The cook pulls this knob body out 3 mm, turns it and lets go, to set a pasta machine's thickness.

Datum: the knob's axis, and the cover face that the knob rests on.

- Settings, in degrees: 0, 58, 81, 98, 112, 124.5, 137, 149.5, 162, 180. Each must be readable against a screw head, 4 mm wide and 1.6 mm high, at radius 22.
- A fixed 2 mm pin at radius 15.5 stands out 2.4 mm and locks each setting against 0.84 N·m.
- A fixed 5 mm pin at radius 9.7 stands out 4.9 mm and limits the turn to 180°.
- Screw and pins stand in line, straight above the axis. Seen from the front, the knob turns anticlockwise from 0 to 180°.
- A 6.9 mm shaft passes through. A steel hub, 10.5 mm wide, is welded inside, with a 13.2 mm spring round it.
- Shaft and nut end 19 mm out. A cap with a 45.9 mm bore closes the front, gripping 3 mm.
- Pull: up to 17 N, with floury fingers.
- 50,000 a year.

A hollow knob that widens toward its mouth can be drawn from sheet: 1 mm DC01, in two steps, then pierced. It is chromed once the hub is welded in.

The back has ten 2.3 mm holes for the locking pin. At radius 15.5 the closest pair, 12.5° apart, keeps a 1.1 mm web. The pin presses on a hole's edge with 54 N, or 27 MPa. A 5.2 mm wide slot over 180° runs on the stop pin. Its inner edge, at radius 7.1, stays outside the spring.

The neck is 40 mm across and widens to a 46 mm ring, so fingers can pull from behind it. Six dents, 1.1 mm deep, help them turn it. The dents run out 1.9 mm before the rim, which stays round there for the cap, 0.1 mm tight.

At 20 mm deep, the cup hides shaft and nut. Ten ticks struck in the neck are read against the screw. The back edge's 3 mm radius keeps the neck clear of its head.

The model, in FreeCAD:

```python
"""Knob cup."""

from math import atan, cos, radians, sin, tan

import FreeCAD as App
import Part
from FreeCAD import Vector

PIVOT_D = 7
STEPS = (0, 58, 81, 98, 112, 124.5, 137, 149.5, 162, 180)  # degrees, for sheets of 4.8, 3.9, 3.1, 2.5, 2, 1.6, 1.2, 0.9, 0.7 and 0.6
KNOB_TURN = STEPS[-1]
CUP_T, CUP_H, CUP_EDGE, CUP_NECK_D, CUP_D, CONE_FROM, CONE_TO, CONE_R = 1, 20, 3, 40, 46, 7, 12, 3
DENTS, DENT_R, DENT_DEPTH, DENT_TO, DENT_RUN, DENT_RISE = 6, 40, 1.1, 16.3, 3, 5
TICK_W = 0.7
TICK_DEPTH = 0.2
INDEX_R, INDEX_HOLE = 15.5, 2.3
STOP_R = 9.7
STOP_SLOT = 5.2
Z = Vector(0, 0, 1)


def polar(length, angle):
    return Vector(length * cos(radians(angle)), length * sin(radians(angle)), 0)


def rounded(corners):
    """A face through corners (x, z, radius)."""
    points = [Vector(x, 0, z) for x, z, _ in corners]
    bends = []
    for i, (_, _, radius) in enumerate(corners):
        corner = points[i]
        back = (points[i - 1] - corner).normalize()
        ahead = (points[(i + 1) % len(points)] - corner).normalize()
        half = back.getAngle(ahead) / 2
        reach = radius / tan(half)
        middle = corner + (back + ahead).normalize() * (radius / sin(half) - radius)
        bends.append((corner + back * reach, middle, corner + ahead * reach))
    edges = []
    for i, (start, middle, end) in enumerate(bends):
        edges.append(Part.LineSegment(bends[i - 1][2], start).toShape())
        if corners[i][2]:
            edges.append(Part.Arc(start, middle, end).toShape())
    return Part.Face(Part.Wire(edges))


def turned(points):
    """A solid about z through points (radius, z) or (radius, z, corner radius)."""
    profile = rounded([(*p, 0)[:3] for p in points])
    return profile.revolve(Vector(0, 0, 0), Z, 360)


def dents(inset=0):
    """What the fingers' dents take out of the cup's ring."""
    reach, top = DENT_R + inset, DENT_TO + inset / 4
    dent = turned([(0, 0), (reach, 0), (reach, top), (reach - DENT_RUN, top + DENT_RISE), (0, top + DENT_RISE)])
    dent = dent.translated(Vector(CUP_D / 2 + DENT_R - DENT_DEPTH, 0, 0))
    return [dent.rotated(Vector(0, 0, 0), Z, i * 360 / DENTS) for i in range(DENTS)]


def settings(shape):
    return [shape.rotated(Vector(0, 0, 0), Z, -step) for step in STEPS]


def cup_form(inset=0):
    neck, ring = CUP_NECK_D / 2 - inset, CUP_D / 2 - inset
    lean = inset * tan(atan((ring - neck) / (CONE_TO - CONE_FROM)) / 2)
    outline = [(0, inset), (neck, inset, CUP_EDGE - inset), (neck, CONE_FROM + lean, CONE_R + inset), (ring, CONE_TO + lean, CONE_R - inset)]
    return turned([*outline, (ring, CUP_H), (0, CUP_H)]).cut(dents(inset))


def cup_holes():
    inner, outer = STOP_R - STOP_SLOT / 2, STOP_R + STOP_SLOT / 2
    pivot = Part.makeCylinder(PIVOT_D / 2 + 0.25, CUP_T)
    index = settings(Part.makeCylinder(INDEX_HOLE / 2, CUP_T, Vector(INDEX_R, 0, 0)))
    first_tip = polar(STOP_R, 0) + polar(STOP_SLOT / 2, 90)
    last_tip = polar(STOP_R, -KNOB_TURN) + polar(STOP_SLOT / 2, -KNOB_TURN - 90)
    arcs = [
        Part.Arc(polar(outer, -KNOB_TURN), polar(outer, -KNOB_TURN / 2), polar(outer, 0)),
        Part.Arc(polar(outer, 0), first_tip, polar(inner, 0)),
        Part.Arc(polar(inner, 0), polar(inner, -KNOB_TURN / 2), polar(inner, -KNOB_TURN)),
        Part.Arc(polar(inner, -KNOB_TURN), last_tip, polar(outer, -KNOB_TURN)),
    ]
    slot = Part.Face(Part.Wire([arc.toShape() for arc in arcs])).extrude(Vector(0, 0, CUP_T))
    return [pivot, *index, slot]


def cup_ticks():
    corner = Vector(CUP_NECK_D / 2 - TICK_DEPTH, -TICK_W / 2, 0)
    return settings(Part.makeBox(2 * TICK_DEPTH, TICK_W, CONE_FROM - 1, corner))


result = cup_form().cut(cup_form(CUP_T)).cut(cup_holes()).cut(cup_ticks()).removeSplitter()
Part.show(result)
```
